The thumb tip of a robot hand turns on a servo's horn on one side and on a free-running idler on the other. It can't be closed round both, so we need a removable piece for the idler side, 20 a year. Origin on the joint axis at mid-width, X to the tip, Y toward the idler, Z to the back.

The idler's face is at Y 19, 20.5 mm across, with an 8 mm boss and eight M2 threads, 2 deep, on a 16 circle. The tip's body offers a flat at Y 15 from X 17.5 to a shoulder at X 38.2, with holes for 2.2 x 9.5 screws at (23, 4) and (32, 4.5) in X and Z. Between them, at X 27.5, a 1.8 mm sensor lead runs up to the back in half a 1.6 bore, and must be gripped. The rubber on the tip's back, at Z 11.5, and on its pad reaches over this piece, which must stay between them; the pad face touches a radius of 11.5 about the axis and rises at 12.5° toward the tip. About 30 N acts across the axis when the thumb is pushed sideways, and no drive torque. The servo's temperature limit is set to 50 °C.

With 30 N and no torque, PLA is ample, and the servo's limit of 50 °C keeps it below the 60 or so at which it softens. The piece is small and full of holes, so I print it solid, standing on its back edge.

Over the idler it is an ear 4 thick, from Y 19 to 23, rounded to a radius of 11.5 about the axis. A hole of 8.5 clears the boss. Eight M2 holes are counterbored to leave 2.2, so a 4 mm screw enters 1.8 of the 2 available.

Beyond X 17.5 it thickens inward to Y 15 and bears on the tip's flat as far as X 38. The two screws sit in counterbores with 2.5 under their heads, which sends 7 of thread into the body. Between them runs the other half of the 1.6 bore. Closing the screws squeezes the 1.8 lead by 0.2, and a flare at the back keeps the edge from cutting it.

The model, in CadQuery:

```python
"""Thumb ear."""

import math
import cadquery as cq

HORN_FACE = 19
HORN_BOSS = 8
HORN_PCD = 16
M2_CLEAR = 2.2
M2_BORE = 4.2
CLEAR_22 = 2.5
PLAY = 0.25  # a side, in printed seats
CHEEK_T = 2.2
EAR_R, EAR_OUT = 11.5, 23
EAR_SINK = EAR_OUT - HORN_FACE - CHEEK_T
TIP_ROOT, TIP_LENGTH, TIP_WIDTH, TIP_CREASE, TIP_EDGE = 17.5, 70.5, 24.6, 14, 2.2
TIP_END = TIP_ROOT + TIP_LENGTH
PAD_ANGLE = 12.5
EAR_JOINT_Y, EAR_END, EAR_SEAT = 15, 38, 17.5
EAR_SCREWS = ((23, 4), (32, 4.5))
CLAMP_D = 1.6
CLAMP_FLARE = 2.8
CLAMP_X = (EAR_SCREWS[0][0] + EAR_SCREWS[1][0]) / 2
EAR_HOLES = [45 * k for k in range(8)]  # all take screws on the horn, every second one on the idler


def polar(radius, angle):
    return radius * math.cos(math.radians(angle)), radius * math.sin(math.radians(angle))


def make_tip_ear():
    """The ear on the idler: it screws on, because a closed fork can't pass the bosses of the servo."""
    taper = (EAR_OUT - TIP_WIDTH / 2) / (TIP_END - TIP_CREASE)
    rear = -EAR_R - 2
    heel = polar(EAR_R, PAD_ANGLE - 90)

    def side_y(x):
        return EAR_OUT + taper * (TIP_CREASE - x)

    def pad_z(x):  # the pad face, tangent to the ears
        return heel[1] + (x - heel[0]) * math.tan(math.radians(PAD_ANGLE))

    plan = (
        cq.Workplane("XY", origin=(0, 0, -2 * EAR_R))
        .polyline([(rear, EAR_JOINT_Y), (EAR_END, EAR_JOINT_Y), (EAR_END, side_y(EAR_END)), (rear, side_y(rear))])
        .close()
        .extrude(4 * EAR_R)
    )
    wedge = (
        cq.Workplane("XZ")
        .polyline([(rear, pad_z(rear)), (EAR_END, pad_z(EAR_END)), (EAR_END, EAR_R), (rear, EAR_R)])
        .close()
        .extrude(-2 * EAR_OUT)
        .intersect(plan)
        .faces("<Z")
        .edges(">Y")
        .fillet(TIP_EDGE)
    )
    outline = (
        cq.Workplane("XZ")
        .moveTo(0, EAR_R)
        .threePointArc((-EAR_R, 0), heel)
        .lineTo(EAR_END + 1, heel[1])
        .lineTo(EAR_END + 1, EAR_R)
        .close()
        .extrude(-EAR_OUT)
    )
    # the fork, with a bevel on the back of its root
    fork = (
        cq.Workplane("XZ")
        .polyline([(rear, rear), (TIP_ROOT, rear), (TIP_ROOT, EAR_R - 2.5), (TIP_ROOT + 3.5, EAR_R + 1), (rear, EAR_R + 1)])
        .close()
        .extrude(-HORN_FACE)
    )
    outside = cq.Workplane("ZX", origin=(0, EAR_OUT, 0))
    return (
        wedge.intersect(outline)
        .cut(fork)
        .copyWorkplane(outside)
        .pushPoints([(0, 0)])
        .hole(HORN_BOSS + 2 * PLAY, EAR_OUT - HORN_FACE)
        .copyWorkplane(outside)
        .pushPoints([polar(HORN_PCD / 2, angle) for angle in EAR_HOLES])
        .cboreHole(M2_CLEAR + 0.2, M2_BORE, EAR_SINK, EAR_OUT - HORN_FACE)
        # the lead's clamp, half in the wedge and half in the ear
        .copyWorkplane(cq.Workplane("XY", origin=(CLAMP_X, EAR_JOINT_Y, EAR_R)))
        .pushPoints([(0, 0)])
        .cskHole(CLAMP_D, CLAMP_FLARE, 90, EAR_R)
        .copyWorkplane(outside)
        .pushPoints([(z, x) for x, z in EAR_SCREWS])
        .cboreHole(CLEAR_22, 2 * 2.3, EAR_OUT - EAR_SEAT)
    )


result = make_tip_ear()
```
